Six cylinders stand in a circle round a grab's body and open it together. One oil line must feed the rod sides of all six from a single inlet, at up to 220 bar. Build rate: 40 a year.

All positions are from the body's upright axis. The line rests on lugs and is clamped there. Its seven branches leave downward at a radius of 464 mm: six outlets at 18.9 degrees and every 60 degrees on, and the inlet at 206 degrees. The branch fittings have saddles cut for a 25 mm tube; the outlets have a 9 mm bore, the inlet 12 mm. Clamp screws pass inside your line, reaching out to a radius of 448 mm.

The inlet brings 85 l/min, and all six cylinders should get their share without long detours. The line sits under a cover that must come off to reach it, so it should never leak.

A line that must not leak should have few joints. I roll one length of precision tube into a full hoop of 464 mm radius and butt weld its ends. The only other openings are the seven branches, whose fittings are welded on.

A closed ring feeds each outlet from both sides. The inlet's flow splits in two, so about 42 l/min passes each way, at 4 m/s in the 15 mm bore. An open line fed at one end would carry all of it as far as the first outlet.

The saddles fix the outside at 25 mm. With a 5 mm wall, in S355, 220 bar gives 22 × (25² + 15²) / (25² − 15²) = 47 MPa at the bore. The thick wall also keeps the tube round while it is rolled and gives the saddle welds enough metal.

The holes, six of 9 mm and one of 12, match the fittings and go through the lower wall only. The hoop's inner side clears the clamp screws by 3 mm.

CAD program (CadQuery, mm):

```python
"""Opening ring."""

import math
import cadquery as cq


def sin(angle):
    return math.sin(math.radians(angle))


def cos(angle):
    return math.cos(math.radians(angle))


def polar(radius, angle):
    return (radius * cos(angle), radius * sin(angle))


def circle_of(radius, count, first=0):
    return [polar(radius, first + 360 * k / count) for k in range(count)]


TINES = 6
PITCH = 360 / TINES
BLOCK_ANGLE = 210  # where the valves stand
RINGS, RING_D, RING_WALL = (422, 464), 25, 5  # piston side, rod side
PORT_X = 32
RING_ARC = 359.98  # the ends are butt welded
OUTLET_BORE = 9
DROP_JOG = 62
DROP_FOOT = cq.Vector(426, 90)
FEED_BORE = 12


def ring_taps(line):
    """Where the six drop pipes and the feed nipple leave a ring."""
    radius, side, foot = RINGS[line], 1 - 2 * line, DROP_FOOT.Length
    beside = math.degrees(math.atan2(DROP_FOOT.y, DROP_FOOT.x) + math.acos((radius ** 2 + foot ** 2 - DROP_JOG ** 2) / (2 * radius * foot)))
    drops = circle_of(radius, TINES, PITCH / 2 + side * (PITCH / 2 - beside))
    return drops + [polar(radius, BLOCK_ANGLE + side * math.degrees(math.asin(PORT_X / radius)))]


def ring_holes(line):
    return list(zip(ring_taps(line), [OUTLET_BORE] * TINES + [FEED_BORE]))


line = 1

pipe = (
    cq.Workplane("XZ")
    .pushPoints([(RINGS[line], 0)])
    .circle(RING_D / 2)
    .circle(RING_D / 2 - RING_WALL)
    .revolve(RING_ARC, (0, 0, 0), (0, 1, 0))
)
for at, d in ring_holes(line):
    pipe = pipe.cut(cq.Workplane("XY").pushPoints([at]).circle(d / 2).extrude(-RING_D))

result = pipe
```
